Measured from the machine's mounting face (z = 0, positive to the rear), this bracket carries a whole servo motor and its front bearing. The machine needs a 130 mm square flange, a 110 h7 pilot 6 mm high and four M8 screws on a 145 mm circle at 45°, driven from behind. A steel bearing sleeve, 66 mm outside, lies from z = 2.2 to 22; its bearing takes 890 N across the shaft at z = 14 and needs a rear stop at z = 22. A seal carrier 84 mm across seats at z = 1 on four M4 screws, on a 74 mm circle at 45°. An O-ring of 1.5 mm cord, squeezed to 1.2, seals it against the sleeve's front end. The motor frame starts at z = 15, with a 118 mm bore and M6 threads at radius 67 mm, at 30° and every 90°. The mouth of its bore, 120.4 mm wide for 2.1 mm, holds a second O-ring of that cord, which seals on this bracket. The winding begins at z = 21, between radii 40.5 and 57.5. Build 20,000 a year, for coolant splash.

Ribs, bosses and pockets at 20,000 a year point to die casting, in A380, round the steel sleeve. Pilot, seats and spigot are turned afterwards.

The load runs from sleeve to flange through a web with its back at z = 4. Eight ribs stiffen it, and bosses back the M4 threads. The hub is 4 thick round the sleeve and ends at z = 25, inside the winding's ring. Its last 3 mm, bored 56, is the bearing's stop. The spigot ends at z = 20, 1 short of the winding.

The M6 screws enter from the front, because the frame holds their threads. Their heads sink in 10.5 counterbores 8 deep, so the mounting face stays clear.

The flange's ears are 7.5 thick and rise to 12 only at the M8 seats. A cored slot between each seat and the body keeps the wall even. The arms are cored beside the spigot for the same reason.

CAD program (build123d, mm):

```python
"""Front bracket."""

from functools import cache
from math import cos, hypot, radians, sin, tan
from build123d import *

FLANGE, FLANGE_CORNER, FLANGE_T, EAR_T = 130, 22.5, 12, 7.5
HALF = FLANGE / 2
PILOT_D, PILOT_H = 110, 6
MOUNT_PCD, MOUNT_D, PAD_D, PAD_WEB, PAD_INNER_R, BLEND_R = 145, 9, 19.4, 6, 65, 3
EDGE_BREAK = 0.3  # round the mounting face and its holes
FRAME_FROM = 15
TOP_ARM, SIDE_ARM, ARM_CORNER, BRACKET_R = 40.5, 39, 2, 64
BOLT_R, BOLT_ANGLE, BOLT_HOLE, BOLT_SINK_D, BOLT_SINK = 67, 30, 6.6, 10.5, 8
STOCK, DRAFT, CORE_DRAFT = 0.5, 1.5, 3
ARM_WALL, ARM_POCKET_R, ARM_POCKET_DEPTH = 2.3, 1.4, 12
FRONT_SPIGOT_D = 118
SPIGOT_L = 5
FRONT_SPIGOT_WALL = 2.2
CORD_SEAT = 1.2
FRONT_BEARING, FRONT_BEARING_AT = (30, 62, 16, 40), 6  # 6206, locates the rotor
RETAINER_SEAT = 1
FRONT_SLEEVE_FROM, FRONT_SEAT_TO = RETAINER_SEAT + CORD_SEAT, FRONT_BEARING_AT + FRONT_BEARING[2]
FRONT_SLEEVE_D, FRONT_HUB_TO, FRONT_WEB, SHOULDER_D = 66, 25, 4, 56
HUB_WALL, RIB_COUNT, RIB_T, RIB_H = 4, 8, 3.4, 5
RING_PLAY = 0.012
FRONT_SLEEVE = (FRONT_BEARING[1] + RING_PLAY, FRONT_SLEEVE_D, FRONT_SEAT_TO - FRONT_SLEEVE_FROM, FRONT_SLEEVE_FROM)
SLEEVE_STOCK = 0.3
RETAINER_D = 84
RETAINER_PCD = 74
PILOT_RECESS = (46, 51.5)
PITCH = {2: 0.4, 2.5: 0.45, 3: 0.5, 4: 0.7, 5: 0.8, 6: 1}
RETAINER_TAP = (4, 8.5)


def polar(r, angle):
    return (r * cos(radians(angle)), r * sin(radians(angle)))


def lean(height, angle=CORE_DRAFT):
    return height * tan(radians(angle))


def pinwheel(x, y):
    return [(x, y), (-y, x), (-x, -y), (y, -x)]


BOLTS = pinwheel(*polar(BOLT_R, BOLT_ANGLE))
MOUNTS = pinwheel(*polar(MOUNT_PCD / 2, 45))
RETAINER_SCREWS = pinwheel(*polar(RETAINER_PCD / 2, 45))


def section(*points, plane=Plane.XZ):
    """A closed outline through (r, z); a third number rounds that corner."""
    with BuildSketch(plane) as sketch:
        Polygon(*[p[:2] for p in points], align=None)
        for p in points:
            if len(p) == 3:
                fillet(sketch.vertices().sort_by_distance(p[:2])[0], p[2])
    return sketch.sketch


def ring(bore, outside, start, end, edge=0):
    """The section of a ring, its four edges chamfered."""
    a, b, c = bore / 2, outside / 2, edge
    if not c:
        return section((a, start), (b, start), (b, end), (a, end))
    return section((a + c, start), (b - c, start), (b, start + c), (b, end - c), (b - c, end), (a + c, end), (a, end - c), (a, start + c))


def drilled_depth(d, depth):
    return depth + 2 * PITCH[d]


def tapped_hole(d, depth):
    """A blind thread that goes down from z = 0, with its core hole and the drill's point."""
    core, end = (d - PITCH[d]) / 2, drilled_depth(d, depth)
    with BuildPart() as hole:
        revolve(section((0, 0), (d / 2, 0), (d / 2, -depth), (core, -depth), (core, -end), (0, -end - core * tan(radians(20)))), Axis.Z)
    return hole.part


def core_pin(d, depth):
    """A cast hole that goes down from z = 0."""
    with BuildPart() as pin:
        revolve(section((0, 0), (d / 2, 0), (d / 2 - lean(depth), -depth, 0.8), (0, -depth)), Axis.Z)
    return pin.part


def cross(round_r, corner):
    """Outline of frame and brackets: the corners are left open for the mounting bolts."""
    with BuildSketch() as sketch:
        RectangleRounded(FLANGE, 2 * SIDE_ARM, corner)
        RectangleRounded(2 * TOP_ARM, FLANGE, corner)
        Circle(round_r)
    return sketch.sketch


def spigot(d, way):
    """(r, z) of a bracket's turned spigot with its lead-in, from the joint face at z = 0."""
    r = d / 2
    return [(r, 0), (r, way * (SPIGOT_L - 0.8)), (r - 0.5, way * SPIGOT_L)]


def arm_pocket(y):
    """The room between the spigot and the side of an arm, as far as y."""
    with BuildSketch() as sketch:
        Polygon((0, 0), (HALF - ARM_WALL, 0), (HALF - ARM_WALL, y), (0, y), align=None)
        Circle(FRONT_SPIGOT_D / 2 + ARM_WALL, mode=Mode.SUBTRACT)
        offset(amount=-ARM_POCKET_R)
        offset(amount=ARM_POCKET_R)
    return sketch.sketch


def bolt_pads():
    """The seats of the four mounting bolts, each blended into the arms beside it."""
    (x, y), root = MOUNTS[0], SIDE_ARM - 2
    with BuildSketch() as sketch:
        with PolarLocations(0, 4):
            with BuildSketch(mode=Mode.PRIVATE) as pad:
                Polygon((x + PAD_WEB, y), (x, y + PAD_WEB), (root, y + PAD_WEB), (root, root), (x + PAD_WEB, root), align=None)
                with Locations((x, y)):
                    Circle(PAD_D / 2)
                fillet([v for v in pad.vertices() if abs(hypot(v.X - x, v.Y - y) - PAD_D / 2) < 1e-4 and abs(max(v.X, v.Y) - x - PAD_WEB) < 1e-4], BLEND_R)
                Circle(PAD_INNER_R, mode=Mode.SUBTRACT)  # a cored slot between seat and body keeps the casting's wall even
            add(pad.sketch)
    return sketch.sketch


def sleeve_room(sleeve, origin=0):
    """The section of a cast-in sleeve as it stands in the die, with stock in its bore."""
    bore, outside, length, start = sleeve
    return ring(bore - 2 * SLEEVE_STOCK, outside, start - origin, start + length - origin)


@cache
def front_bracket_casting():
    pilot, hub, bore, rim = PILOT_D / 2 + STOCK, FRONT_SLEEVE_D / 2 + HUB_WALL, FRONT_SLEEVE_D / 2 - STOCK, FRONT_SPIGOT_D / 2 - FRONT_SPIGOT_WALL
    pin = FRONT_SLEEVE[0] / 2 - SLEEVE_STOCK
    nose, seat, end, recess = -PILOT_H - STOCK, RETAINER_SEAT - STOCK, FRAME_FROM + SPIGOT_L + STOCK, RETAINER_D / 2 - STOCK
    inner, outer = PILOT_RECESS
    with BuildPart() as casting:
        with BuildSketch(Plane.XY.offset(-STOCK)):
            RectangleRounded(FLANGE, FLANGE, FLANGE_CORNER)
        extrude(amount=EAR_T + STOCK, taper=DRAFT)
        with BuildSketch(Plane.XY.offset(-STOCK)):
            add(cross(BRACKET_R - 0.5, ARM_CORNER))
        extrude(amount=FRAME_FROM + 2 * STOCK, taper=DRAFT)
        with BuildSketch(Plane.XY.offset(EAR_T)):
            add(bolt_pads())
        extrude(amount=FLANGE_T - EAR_T, taper=2 * CORE_DRAFT)
        with BuildSketch(Plane.XY.offset(EAR_T)):
            with Locations(*BOLTS):
                Circle(BOLT_SINK_D / 2 + 1.2)
        extrude(amount=BOLT_SINK + 2 - EAR_T, taper=CORE_DRAFT)
        revolve(section((0, nose), (pilot, nose), (pilot + lean(PILOT_H), -STOCK), (FRONT_SPIGOT_D / 2 + 2 * STOCK, FRAME_FROM - STOCK),
                        (FRONT_SPIGOT_D / 2 + STOCK, end), (0, end)), Axis.Z)
        revolve(section((0, end), (0, FRONT_WEB), (rim - lean(end - FRONT_WEB, 1.5), FRONT_WEB, 0.8), (rim, end)), Axis.Z, mode=Mode.SUBTRACT)
        revolve(section((0, 0), (hub + 3, 0), (hub + 3, FRONT_WEB), (hub + lean(FRONT_HUB_TO - FRONT_WEB, 2), FRONT_WEB, 1.5), (hub, FRONT_HUB_TO, 1), (0, FRONT_HUB_TO)), Axis.Z)
        with BuildSketch(Plane.XY.offset(FRONT_WEB - 1)):  # ribs
            with PolarLocations((hub + rim) / 2, RIB_COUNT):
                Rectangle(rim - hub + 2, RIB_T + 0.6)
        extrude(amount=RIB_H + 4, taper=CORE_DRAFT)
        with BuildSketch(Plane.XY.offset(FRONT_WEB - 1)):
            with Locations(*RETAINER_SCREWS):
                Circle(4.6)
        extrude(amount=RIB_H + 5, taper=CORE_DRAFT)
        with Locations(*[Location((x, y, -STOCK), (180, 0, 0)) for x, y in BOLTS]):
            add(core_pin(BOLT_SINK_D - 2 * STOCK, BOLT_SINK), mode=Mode.SUBTRACT)
        with Locations(*[(x, y, FLANGE_T) for x, y in MOUNTS]):
            add(core_pin(MOUNT_D - STOCK, FLANGE_T - 1), mode=Mode.SUBTRACT)
        with BuildSketch(Plane.XY.offset(FRAME_FROM + STOCK)):  # the arms are cored beside the spigot
            with PolarLocations(0, 4):
                add(arm_pocket(BOLTS[0][1] - BOLT_SINK_D / 2 - ARM_WALL))
                add(arm_pocket(ARM_WALL - SIDE_ARM))
        extrude(amount=-ARM_POCKET_DEPTH, taper=CORE_DRAFT, mode=Mode.SUBTRACT)
        revolve(section((inner - 0.5, nose), (outer + 0.5, nose), (outer, -STOCK - 1, 1), (inner, -STOCK - 1, 1)), Axis.Z, mode=Mode.SUBTRACT)
        revolve(section((0, nose), (recess, nose), (recess - lean(seat - nose, 4), seat, 0.8), (bore, seat), (bore - 0.2, FRONT_SLEEVE_FROM), (pin, FRONT_SLEEVE_FROM),
                        (pin, FRONT_SEAT_TO - STOCK), (SHOULDER_D / 2 + 0.4, FRONT_SEAT_TO - STOCK), (SHOULDER_D / 2, FRONT_HUB_TO), (0, FRONT_HUB_TO)), Axis.Z, mode=Mode.SUBTRACT)
        revolve(sleeve_room(FRONT_SLEEVE), Axis.Z, mode=Mode.SUBTRACT)
    return casting.part


def front_bracket_bore():
    """(r, z) from the front: the retainer's recess, then the O-ring's room before the sleeve."""
    recess, seat = RETAINER_D / 2 + 0.3, FRONT_SLEEVE_D / 2
    return [(recess + 0.5, -PILOT_H), (recess, 0.5 - PILOT_H), (recess, RETAINER_SEAT), (seat + 0.3, RETAINER_SEAT), (seat, RETAINER_SEAT + 0.5), (seat, FRONT_SLEEVE_FROM)]


far, pilot, end = FLANGE, PILOT_D / 2, FRAME_FROM + SPIGOT_L
with BuildPart() as bracket:
    add(front_bracket_casting())
    revolve(section((far, 0), (pilot, 0), (pilot, 0.5 - PILOT_H), (pilot - 0.5, -PILOT_H), *front_bracket_bore(), (FRONT_SLEEVE_D / 2, FRONT_SEAT_TO), (0, FRONT_SEAT_TO),
                    (0, -far), (far, -far)), Axis.Z, mode=Mode.SUBTRACT)
    revolve(section((far, FRAME_FROM), *[(r, FRAME_FROM + z) for r, z in spigot(FRONT_SPIGOT_D, 1)], (pilot - 5, end), (pilot - 5, far), (far, far)), Axis.Z, mode=Mode.SUBTRACT)
    with Locations(*MOUNTS):
        Hole(MOUNT_D / 2)
    with Locations(*[Location((x, y, 0), (180, 0, 0)) for x, y in BOLTS]):
        CounterBoreHole(BOLT_HOLE / 2, BOLT_SINK_D / 2, BOLT_SINK)
    face = bracket.faces().filter_by(Plane.XY).filter_by_position(Axis.Z, -0.01, 0.01).sort_by(SortBy.AREA)[-1]
    chamfer([edge for edge in face.edges() if edge.center().length > pilot + 1], EDGE_BREAK)
    with Locations(*[Location((x, y, RETAINER_SEAT), (180, 0, 0)) for x, y in RETAINER_SCREWS]):
        add(tapped_hole(*RETAINER_TAP), mode=Mode.SUBTRACT)

result = bracket.part
```
